Design the underside of a solder-wire feeder that rides on a robot's head: it closes the feeder's body, covers the motor, and joins the whole feeder to a 5 mm bracket plate across its lower end. Take the joint with the body as datum plane, and the lower end and centre line for position. The body is 80 mm wide and 124 mm long. The motor, 42 mm square, hangs 20 mm past the joint, with its axis 57 mm from the lower end and 9.5 mm off centre. An eight-pin panel socket for a 16 mm hole faces away from the body. The feeder weighs about 1.5 kg, and an operator may lean on its far end with 50 N. Yearly number: 200.

This part is both cover and bracket mount, so it needs thin walls in one place and thick ends in another. Folded sheet would be too thin to thread at the lower end. I mill it from a 6061 block, 80 × 124 × 24 mm.

A 68 × 82 mm pocket, 22.5 mm deep, leaves 2.5 mm behind the motor and room beside it for leads. The floor is 1.5 mm, thin enough for the panel socket, which sits 92 mm from the lower end, past the motor.

The ends stay solid, 22 and 20 mm thick. Three M5 threads in the lower one take the bracket's screws. Leaning with 50 N at 124 mm makes 6.2 N m; with 11 mm from screws to edge, that is about 190 N a screw.

Four counterbored M4 holes, two in each end, fasten it to the body from below.

The model, in build123d:

```python
"""Feeder base. Its joint with the body lies at z = -50, its lower end at y = 0 and its centre line at x = 0."""

import math
import re
from build123d import *

UP = (0, 0, 1)
DOWN = (0, 0, -1)
RIGHT = (1, 0, 0)
FRONT = (0, -1, 0)
BACK = (0, 1, 0)
BOTH = (-1, 1)
CUT = Mode.SUBTRACT


def facing(point, way):
    """The place at a point whose z axis points that way."""
    return Location(Plane(point, z_dir=way))


SHEET = 1.5
WASHER_T = 0.5
FEEDER_HALF = 40
FEEDER_L = 124
BODY_Z = -50
BASE_Z = -74
BRACKET_T = 5
FEEDER_PLUG_AT = facing((0, 92, BASE_Z), DOWN)
FEEDER_PLUG_D = 16
PITCH = {2: 0.4, 2.9: 1.1, 3: 0.5, 4: 0.7, 4.2: 1.4, 5: 0.8, 6: 1, 8: 1.25}
CLEARANCE = {2: 2.4, 2.9: 3.4, 3: 3.4, 4: 4.5, 4.2: 4.8, 5: 5.5, 6: 6.6, 8: 9}
COUNTERBORE = {3: 6.5, 4: 8, 5: 10, 6: 11, 8: 15}
TOOTHED = {3: (6, 3.2, 0.4), 4: (8, 4.3, WASHER_T), 5: (10, 5.3, 0.6), 6: (11, 6.4, 0.7), 8: (14, 8.2, 0.8)}  # DIN 6798 A: outside, bore, thickness


class Screws:
    """Screws of one size: the way their heads face and the points they bear on."""

    def __init__(self, size, way=UP, seats=(), places=None):
        self.size, self.kind = size, size.split()[0]
        self.d, self.length = map(float, re.search(r"([\d.]+)x([\d.]+)$", size).groups())
        self.places = places or [facing(seat, way) for seat in seats]

    def at(self, *frames):
        return Screws(self.size, places=[frame * place for frame in frames for place in self.places])

    def seen_from(self, frame):
        return self.at(frame.inverse())

    def under(self, washer):
        """The places of washers of that thickness under the heads."""
        return [place * Pos(0, 0, -washer) for place in self.places]

    def on_toothed(self):
        """The same screws, raised by toothed washers."""
        return Screws(self.size, places=self.under(-TOOTHED[self.d][2]))

    def behind(self, grip):
        """The places of nuts at the far side of that grip."""
        return [place * Pos(0, 0, -grip) * Rot(180, 0, 0) for place in self.places]


FEEDER_SCREWS = Screws("ISO4762 M5x12", FRONT, [(x, -BRACKET_T, -63) for x in (-27, 0, 27)])
FEEDER_BASE_SCREWS = Screws("ISO4762 M4x25", DOWN, [(s * 13.5, y, BASE_Z + 7) for s in BOTH for y in (14, 114)])


def section(points, axis="z", at=0):
    """A sketch through corners (u, v) or (u, v, radius), square to that axis."""
    with BuildSketch({"x": Plane.YZ.offset(at), "y": Plane.XZ.offset(-at), "z": Plane.XY.offset(at)}[axis]) as sketch:
        Polygon(*[p[:2] for p in points], align=None)
        for u, v, radius in [p for p in points if p[2:] and p[2]]:
            fillet(sketch.vertices().sort_by_distance((u, v, 0))[0], radius)
    return sketch.sketch


def prism(points, axis, span, mode=Mode.ADD):
    extrude(section(points, axis, span[0]), span[1] - span[0], dir={"x": RIGHT, "y": BACK, "z": UP}[axis], mode=mode)


def block(x, y, z, r=0, axis="z", mode=Mode.ADD):
    """A block between three pairs of faces; its edges along the axis have the radius r."""
    (u0, u1), (v0, v1), span = {"x": (y, z, x), "y": (x, z, y), "z": (x, y, z)}[axis]
    prism([(u0, v0, r), (u1, v0, r), (u1, v1, r), (u0, v1, r)], axis, sorted(span), mode)


def pocket(x, y, z, r=0, axis="z"):
    block(x, y, z, r, axis, CUT)


def rounds(places, d, span, mode=Mode.ADD):
    """A cylinder at each place or point, along its z axis."""
    with Locations(*[(p if isinstance(p, Location) else Pos(p)) * Pos(0, 0, sum(span) / 2) for p in places]):
        Cylinder(d / 2, abs(span[1] - span[0]), mode=mode)


def bores(places, d, span):
    rounds(places, d, span, CUT)


def cones(places, d, top):
    """A 90 degree countersink or lead-in, d across at the height top."""
    with Locations(*[(p if isinstance(p, Location) else Pos(p)) * Pos(0, 0, top - d / 4) for p in places]):
        Cone(0, d / 2, d / 2, mode=CUT)


def clear(screws, sunk=0, reach=None):
    """Clearance holes, with countersinks for flat heads and counterbores that rise sunk above the seats."""
    bores(screws.places, CLEARANCE[screws.d], (-(reach or screws.length), sunk))
    if screws.kind == "ISO10642":
        cones(screws.places, 2.25 * screws.d, 0)
    elif sunk:
        bores(screws.places, COUNTERBORE[screws.d], (0, sunk))


def tapped(places, d, length, through=0, above=0):
    """Tapped holes for a thread of that length: through so far, or blind with the tap's and the drill's run-out."""
    depth = through or math.ceil(length + 1.5 * PITCH[d])
    bores(places, d, (-depth, above))
    if not through:
        bores(places, d - PITCH[d], (-depth - math.ceil(2 * PITCH[d]), 0))


def tap(screws, through=0):
    tapped(screws.places, screws.d, screws.length, through)


FEEDER_PLAN = (-FEEDER_HALF, FEEDER_HALF), (0, FEEDER_L)
MOTOR_ROOM = (-34, 34), (22, 104)

with BuildPart() as p:
    block(*FEEDER_PLAN, (BASE_Z, BODY_Z), 1.5)
    pocket(*MOTOR_ROOM, (BASE_Z + SHEET, BODY_Z), 6)
    bores([FEEDER_PLUG_AT], FEEDER_PLUG_D + 0.2, (-3, 0))
    clear(FEEDER_BASE_SCREWS, 8)
    tap(FEEDER_SCREWS)

result = p.part
```
